- Closes the rear of an 85 mm motor and holds the rear bearing true to the stator. Datum: axis and stator rear face, z rearward.
- Stator bore 48.24 mm; air gap to the rotor 0.12 mm. Every second pole, six in all from the x axis on, has four teeth. The rotor ends at z -4.2, its 24 mm collar at z -0.7.
- Bearing 32 × 10 mm, z 2 to 12, sliding; spring room to z 14. Shaft tail 10 mm across.
- Loads: 95 N radial, 89 N axial.
- Winding: from 26 mm radius outward, up to z 11.6.
- Tie screws M4 at (±22.5, ±37.7), reaching z 9.
- Electronics housing: face at z 18, centring bore 20 mm, M4 screws at (±37.7, ±22.5) entering 9.5 mm, O-ring groove at 35.3 mm radius.
- Phase leads: bushed window 13.4 × 10.4 mm at y 27.6; bush ears 16.4 × 4.6 × 1.2 mm.
- 5,000 a year.

The 0.12 mm gap decides how this part is made. It is die-cast in A380 with 0.5 mm of stock, then the 48.22 mm pilot and the 32.01 mm bearing seat are turned in one chucking, so they share an axis.

The pilot enters the stator 2.2 mm. A full ring from seat to pilot would be a lump 8 mm thick, which casts porous. I use a thin hub with six ribs 10 mm wide, each under a pole of four teeth, and core a 4.2 mm hole into each rib.

The floor is 4 mm thick, from the spring room to the rear face. That face is turned flat for the O-ring and carries a 20 mm spigot, 2.5 mm high. Eight blind M4 holes have 11 mm of thread, four from each side, so neither set opens a path through. The lead window and the seat for the bush's ears are cored.

The part in CadQuery (millimetres):

```python
"""Rear shield."""

import math
import cadquery as cq

FRAME = 85
AXIS = FRAME / 2
STACK_FRONT = 15.5
STACK_LENGTH = 94
SHIELD_LENGTH = 18
STACK_REAR = STACK_FRONT + STACK_LENGTH
SHOULDER, RELIEF, SHOULDER_R, RELIEF_R = 27.3, 30.9, 6, 5
TIE_X = 22.5
TIE_Y = 37.7
SHIELD_WALL, SHIELD_FLOOR, SHIELD_BOSS_R = 3.2, 4, 3.8
PILOT_D, PILOT_H, PILOT_RELIEF = 48.22, 2.2, 0.5  # centres each shield in the stator bore, on 24 teeth and four sheets
HUB_WALL, HUB_D, RIBS, RIB_W = 3.8, 49.3, 6, 10  # the ribs of a hub carry its pilot, each across a pole of four teeth
RIB_CORE_D, RIB_CORE_CIRCLE, RIB_CORE_DEPTH = 4.2, 20.2, 12.5  # keeps the deeper ribs of the rear hub thin
SPIGOT_D, SPIGOT_H = 20, 2.5  # centres the housing on the rear shield
WINDOW, WINDOW_Y = (13.4, 10.4, 2.5), 27.6  # in rear shield and housing; the motor plug passes it
BUSH_EARS = (16.4, 4.6)
BUSH_SEAT = 1.4
STOCK, DRAFT_OUT, DRAFT_IN, LEAD_IN, ROOT_R = 0.5, 1.2, 2.5, 0.4, 0.8
TAPS = {2.5: (0.45, 2.05), 3: (0.5, 2.5), 4: (0.7, 3.3)}  # pitch and core drill
SHIELD_THREAD, SHIELD_DRILL = 11, 12.5
REAR_BEARING = (12, 32, 10, 18.4)
REAR_BEARING_Y = 111.5
TAIL_HOLE = 11
SEAT_PLAY = 0.01
WAVE_ROOM = 2

# the four inner corners of the motor's section
RELIEFS = cq.selectors.BoxSelector((-RELIEF - 1, -RELIEF - 1, -1), (RELIEF + 1, RELIEF + 1, 1))


def tan(degrees):
    return math.tan(math.radians(degrees))


def four(x, y):
    return [(x, y), (-x, y), (-x, -y), (x, -y)]


def turned(points):
    """A solid of revolution about z from (radius, z) points."""
    return cq.Workplane("XZ").polyline(points).close().revolve(360, (0, 0, 0), (0, 1, 0))


def tapped_hole(d, thread, drilled):
    """A blind tapped hole that goes down from z = 0 and ends in the drill's point."""
    core = TAPS[d][1] / 2
    return turned([(0, 0), (d / 2, 0), (d / 2, -thread), (core, -thread), (core, -drilled), (0, -drilled - core * tan(20))])


def drafted(sketch, origin, height, angle):
    """The sketch, laid at the origin and drawn up or down with draft."""
    return cq.Workplane("XY", origin=origin).placeSketch(sketch).extrude(height, taper=angle)


def rounded_box(width, height, radius):
    return cq.Sketch().rect(width, height).vertices().fillet(radius).reset()


def at_points(tool, points):
    """A copy of the tool at each point."""
    return cq.Workplane("XY").pushPoints(points).eachpoint(lambda loc: tool.val().moved(loc))


def cross_points(inset=0):
    """Corners of the motor's section: a square with its corners relieved for the mounting bolts."""
    lean = math.atan2(RELIEF - SHOULDER, AXIS - RELIEF)
    half, relief = AXIS - inset, RELIEF - inset / (math.cos(lean) + math.sin(lean))
    shoulder = relief - (half - relief) * math.tan(lean)
    quarter = [(half, shoulder), (relief, relief), (shoulder, half)]
    points = []
    for _ in range(4):
        points += quarter
        quarter = [(-y, x) for x, y in quarter]
    return points + points[:1]


def motor_outline():
    return (
        cq.Sketch()
        .polygon(cross_points())
        .vertices(-RELIEFS)
        .fillet(SHOULDER_R)
        .reset()
        .vertices(RELIEFS)
        .fillet(RELIEF_R)
        .reset()
    )


def winding_room(z, depth):
    """The whole hollow of an end shield, inside its wall; the bearing hub is added afterwards."""
    room = (
        cq.Sketch()
        .polygon(cross_points(SHIELD_WALL))
        .push(four(TIE_X, TIE_Y) + four(TIE_Y, TIE_X))
        .circle(SHIELD_BOSS_R, mode="s")
        .reset()
        .clean()
        .vertices(-RELIEFS)
        .fillet(1.6)
        .reset()
        .vertices(RELIEFS)
        .fillet(2)
        .reset()
    )
    return drafted(room, (0, 0, z), depth, DRAFT_IN).faces(">Z").edges().fillet(0.9)


REAR_SEAT_FLOOR = REAR_BEARING_Y + REAR_BEARING[2] + WAVE_ROOM - STACK_REAR


def rear_bore():
    seat = (REAR_BEARING[1] + SEAT_PLAY) / 2
    return [(TAIL_HOLE / 2, SHIELD_LENGTH + SPIGOT_H), (TAIL_HOLE / 2, REAR_SEAT_FLOOR), (seat, REAR_SEAT_FLOOR), (seat, LEAD_IN - PILOT_H), (seat + LEAD_IN, -PILOT_H)]


def pilot(face, way):
    """The turned pilot of a shield whose rim lies at z = face; way points into the stator."""
    r, top, foot = PILOT_D / 2, face + way * PILOT_H, face - way * PILOT_RELIEF
    return [(r - LEAD_IN, top), (r, top - way * LEAD_IN), (r, foot), (HUB_D / 2 + 2, foot), (HUB_D / 2 + 2, face), (FRAME * 0.72, face)]


def hub(floor, top, seat_d):
    """A bearing hub as cast, with a rib under every second pole."""
    height = floor - top + 1
    section = cq.Sketch().circle(seat_d / 2 + HUB_WALL)
    for k in range(RIBS // 2):
        section = section.rect(2 * HUB_D, RIB_W, 360 / RIBS * k)
    section = section.clean().vertices().fillet(1.6).reset()
    r = HUB_D / 2
    envelope = turned([(0, top), (r, top), (r + height * tan(DRAFT_IN), top + height), (0, top + height)])
    return drafted(section, (0, 0, top), height, -DRAFT_IN).intersect(envelope)


def core_pin(d, z, depth, nose):
    """A tapered core that is d across at z and reaches depth up from there."""
    pin = turned([(0, z), (d / 2, z), (d / 2 - depth * tan(DRAFT_IN), z + depth), (0, z + depth)])
    return pin.faces(">Z").edges().fillet(nose)


def shield_window():
    """The cored window of the phase leads, narrowest at the rear."""
    return drafted(rounded_box(*WINDOW), (0, WINDOW_Y, SHIELD_LENGTH + STOCK), -STOCK - SHIELD_FLOOR - ROOT_R, -DRAFT_IN)


def cast_rear_shield():
    floor, end = SHIELD_LENGTH - SHIELD_FLOOR, SHIELD_LENGTH + STOCK
    hub_top = -PILOT_H - STOCK
    rib_core = core_pin(RIB_CORE_D, hub_top, RIB_CORE_DEPTH, ROOT_R)
    rib_points = [
        (RIB_CORE_CIRCLE * math.cos(2 * math.pi * k / RIBS), RIB_CORE_CIRCLE * math.sin(2 * math.pi * k / RIBS))
        for k in range(RIBS)
    ]
    spigot = turned([(0, end), (SPIGOT_D / 2 + STOCK + 0.1, end), (SPIGOT_D / 2 + STOCK, end + SPIGOT_H), (0, end + SPIGOT_H)])
    ears = rounded_box(BUSH_EARS[0] + 0.4, BUSH_EARS[1] + 0.4, 1.2)

    body = (
        drafted(motor_outline(), (0, 0, -STOCK), end + STOCK, DRAFT_OUT)
        .union(spigot)
        .cut(winding_room(-STOCK, floor + STOCK))
        .union(hub(floor, hub_top, REAR_BEARING[1]))
    )
    # the edges where the hub stands on the shield's floor
    reach = HUB_D / 2 + 1
    hub_foot = cq.selectors.BoxSelector((-reach, -reach, floor - 0.1), (reach, reach, floor + 0.1), boundingbox=True)
    return (
        body.edges(hub_foot)
        .fillet(ROOT_R)
        .cut(at_points(rib_core, rib_points))
        .cut(drafted(ears, (0, WINDOW_Y, SHIELD_LENGTH - BUSH_SEAT), BUSH_SEAT + STOCK, -5))
        .cut(shield_window())
    )


def rear_face():
    r, top = SPIGOT_D / 2 - 0.02, SHIELD_LENGTH + SPIGOT_H
    return [(r - LEAD_IN, top), (r, top - LEAD_IN), (r, SHIELD_LENGTH), (FRAME * 0.72, SHIELD_LENGTH)]


hole = tapped_hole(4, SHIELD_THREAD, SHIELD_DRILL)

result = (
    cast_rear_shield()
    .cut(turned([(0, SHIELD_LENGTH + SPIGOT_H), *rear_face(), (FRAME * 0.72, 30), (0, 30)]))
    .cut(turned([(0, SHIELD_LENGTH + SPIGOT_H), *rear_bore(), *pilot(0, -1), (FRAME * 0.72, -5), (0, -5)]))
    .cut(at_points(hole.rotate((0, 0, 0), (1, 0, 0), 180), four(TIE_X, TIE_Y)))
    .cut(at_points(hole.translate((0, 0, SHIELD_LENGTH)), four(TIE_Y, TIE_X)))
)
```
